A servo motor's shaft, 20,000 a year, carries up to 7.1 N m, with 392 N across it 35 mm ahead of the motor's mounting face and 147 N along it. From that face its output end runs 40 mm forward, 16 h6 from 1 mm on, with an open keyway 5 wide, 3 deep and 30 long; behind the face sit a 17 mm bore bearing from 2 to 14 mm, held both ways, rotor cores with a 20 mm bore from 28 to 88, a 15 mm bearing from 96 to 107 that is pushed forward, a brake hub with a 12 mm bore and a 4 x 4 x 10 key from 141.7 to 153.7, also held both ways, and an 8 mm seal and encoder hub from 157 to 179. Between the rear bearing and the brake hub it runs through a 17 mm hole, and everything but the front bearing is fitted from the rear.

Every seat is round and in line, so the shaft is turned from C45 bar, and the seats are ground between centres.

One collar of 23 mm, from 14 to 28 mm behind the face, is the largest diameter. From it the steps only fall: 17 and 16 mm forward; 20, 19, 15, 14, 12 and 8 mm rearward. The bearings, the cores and the brake hub therefore slide over the smaller seats and stop at a shoulder. The core seat is 20.03 mm for a light press fit. The 14 mm neck clears the 17 mm hole by 1.5 all round.

Circlip grooves ahead of the front bearing and behind the brake hub hold those two the other way. The front groove, 16.2 mm at its root, is the place to watch: 392 N × 36.5 mm = 14.3 N m gives 34 MPa there before the notch is counted, which C45 bears.

Both keyways lie on the same side, so they are milled without turning the shaft.

The part in FreeCAD (millimetres):

```python
"""Shaft. Origin in the plane of the flange face."""

import math
import FreeCAD as App
import Part
from FreeCAD import Vector

Z_HOUSING = -111
LEAD = 0.5  # lead-in chamfers
FRONT_BEARING = (17, 40, 12, 24.4)
REAR_BEARING = (15, 35, 11, 21.4)
Z_FRONT_BEARING = -14
Z_REAR_BEARING = -107
Z_STACK = -88
STACK_L = 60
CORE_BORE = 20
CORE_PRESS = 0.03
SHAFT_D, SHAFT_OUT = 16, 40
Z_SHAFT_STEP = 1
KEYWAY_W, KEYWAY_DEPTH, KEYWAY_L = 5, 3, 30  # open-ended, for a 5 x 5 key to DIN 6885
COLLAR_D, SPACER_D, NECK_D, HUB_SEAT_D, STUB_D = 23, 19, 14, 12, 8
Z_STUB, Z_TAIL = -156, -178.5
CENTRE_D = 2.5  # centre holes
CLIP_SLOT = 1.1
FRONT_CLIP = (16.2, 3.8, 2.3)  # groove, lug, back
HUB_CLIP = (11.5, 3.3, 1.8)
KEY_W = 4
KEY_L = 10
KEY_SHAFT = 2.5
YOKE_L = 25
BRAKE_GAP = 0.2
ARMATURE_T = 4.5
HUB_L = 12
Z_YOKE_FACE = Z_HOUSING - YOKE_L
Z_ARMATURE = Z_YOKE_FACE - BRAKE_GAP - ARMATURE_T
Z_HUB = Z_ARMATURE - 1 - HUB_L
Z_KEY = Z_HUB + HUB_L / 2 + 0.2


def half_section(points):
    """Radii and heights, to revolve about z."""
    corners = [Vector(r, 0, z) for r, z in points]
    return Part.Face(Part.makePolygon(corners + corners[:1]))


def key_slot(length, width, y, z):
    """A round-ended slot along z, centred on z, cut from y outwards."""
    r, h = width / 2, length / 2 - width / 2
    a, b = Vector(-r, y, z - h), Vector(r, y, z - h)
    c, d = Vector(r, y, z + h), Vector(-r, y, z + h)
    outline = Part.Wire([
        Part.Arc(a, Vector(0, y, z - h - r), b).toShape(),
        Part.LineSegment(b, c).toShape(),
        Part.Arc(c, Vector(0, y, z + h + r), d).toShape(),
        Part.LineSegment(d, a).toShape(),
    ])
    return Part.Face(outline).extrude(Vector(0, width, 0))


Z_FLANGE_SEAT = Z_FRONT_BEARING + FRONT_BEARING[2]
Z_COLLAR = Z_STACK + STACK_L
Z_REAR_SHOULDER = Z_REAR_BEARING + REAR_BEARING[2]
Z_HUB_SHOULDER = Z_HUB + HUB_L
SEAT_FIT, SLIP = 0.01, 0.02  # the top of k5 under the bearings, and about f7 under the hubs
SHAFT_FRONT = [(SHAFT_D, Z_SHAFT_STEP, 0.8), (FRONT_BEARING[0] + SEAT_FIT, Z_FRONT_BEARING, 0.3), (COLLAR_D, Z_COLLAR, LEAD)]
SHAFT_REAR = [(STUB_D - SLIP / 2, Z_STUB, LEAD), (HUB_SEAT_D - SLIP, Z_HUB_SHOULDER, LEAD), (NECK_D, Z_REAR_BEARING, 0.2), (REAR_BEARING[0] + SEAT_FIT, Z_REAR_SHOULDER, 0.3), (SPACER_D, Z_STACK, 0.3), (CORE_BORE + CORE_PRESS, Z_COLLAR, 0.4)]
SHAFT_GROOVES = [(FRONT_CLIP[0], Z_FLANGE_SEAT), (HUB_CLIP[0], Z_HUB - CLIP_SLOT)]
CENTRE_DEPTH = CENTRE_D / 2 / math.tan(math.radians(30))


def stepped(steps, z, way):
    contour = []
    for d, end, lead in steps:
        contour += [(d / 2 - lead, z), (d / 2, z + way * lead), (d / 2, end)]
        z = end
    return contour


front, rear = stepped(SHAFT_FRONT, SHAFT_OUT, -1), stepped(SHAFT_REAR, Z_TAIL, 1)
profile = half_section([(0, SHAFT_OUT - CENTRE_DEPTH), (CENTRE_D / 2, SHAFT_OUT), *front, *rear[::-1], (CENTRE_D / 2, Z_TAIL), (0, Z_TAIL + CENTRE_DEPTH)])
shaft = profile.revolve(Vector(0, 0, 0), Vector(0, 0, 1), 360)
for d, z in SHAFT_GROOVES:
    base = Vector(0, 0, z)
    ring = Part.makeCylinder(d / 2 + 1, CLIP_SLOT, base).cut(Part.makeCylinder(d / 2, CLIP_SLOT, base))
    shaft = shaft.cut(ring)
shaft = shaft.cut(key_slot(KEY_L, KEY_W, HUB_SEAT_D / 2 - KEY_SHAFT, Z_KEY))
shaft = shaft.cut(key_slot(2 * KEYWAY_L, KEYWAY_W, SHAFT_D / 2 - KEYWAY_DEPTH, SHAFT_OUT))

result = shaft
Part.show(result)
```
